Two equal grates lie side by side in a gas barbecue. Needed: the outer frame of one grate, to which the cooking bars are welded.

- The pocket for the pair is 626 mm wide and 321 mm from front to back. Above it, the firebox's rim and hinge plates reach in over both sides and leave an opening 585 mm wide.
- Flat ledges run along the pocket's front and back. The opening between them is 295 mm; the front ledge is 13 mm deep and so is the back one.
- Sixteen straight bars, 4 mm thick, run from front to back and are welded on top.
- Up to 100 N of food and pans on one grate.
- Both grates heat up and must stay free to lift out.
- Food contact, fat, flame, and scrubbing with a brush.
- 40,000 frames a year.

Round wire has no edges to trap fat and welds well to crossing bars, so the frame is one length of 5 mm steel wire, bent into a rectangle.

It measures 311 x 319 mm outside. Two of them leave 4 mm over the pocket's width for growth and play, and 2 mm from front to back. The front and back sides then lie on the ledges along their whole length, so they carry the bars without bending.

The pair, 622 mm wide, can't rise straight through the 585 mm opening. The first grate is tilted until its inner side is 16 mm up, which clears the other grate's 9 mm of frame and bars; it slides 22 mm inward over that one and then lifts out forward. The second then has room to slide inward on the ledges and follow.

The corners are bent to a 10 mm radius at the wire's centre, twice its thickness, which mild steel takes without cracking.

The wire's ends meet in the middle of a side that lies on a ledge, so the butt weld there carries no bending either. Chrome plating comes after the bars are welded on, so that it covers the welds too.

The model, in CadQuery:

```python
"""Grate frame."""

import cadquery as cq

GRATE_W = 306
GRATE_L = 314
FRAME_D = 5
FRAME_R = 10


def frame_way(width, length, radius):
    """A closed frame whose ends meet on a side that lies on a ledge."""
    x, y = width / 2, length / 2
    return (
        cq.Workplane("XY")
        .moveTo(0.25, -y)
        .lineTo(x - radius, -y)
        .tangentArcPoint((x, -y + radius), relative=False)
        .lineTo(x, y - radius)
        .tangentArcPoint((x - radius, y), relative=False)
        .lineTo(-x + radius, y)
        .tangentArcPoint((-x, y - radius), relative=False)
        .lineTo(-x, -y + radius)
        .tangentArcPoint((-x + radius, -y), relative=False)
        .lineTo(-0.25, -y)  # butt-welded there, but drawn open
        .wire()
    )


way = frame_way(GRATE_W, GRATE_L, FRAME_R)

result = (
    cq.Workplane("YZ", origin=(0.25, -GRATE_L / 2, 0))
    .circle(FRAME_D / 2)
    .sweep(way)
)
```
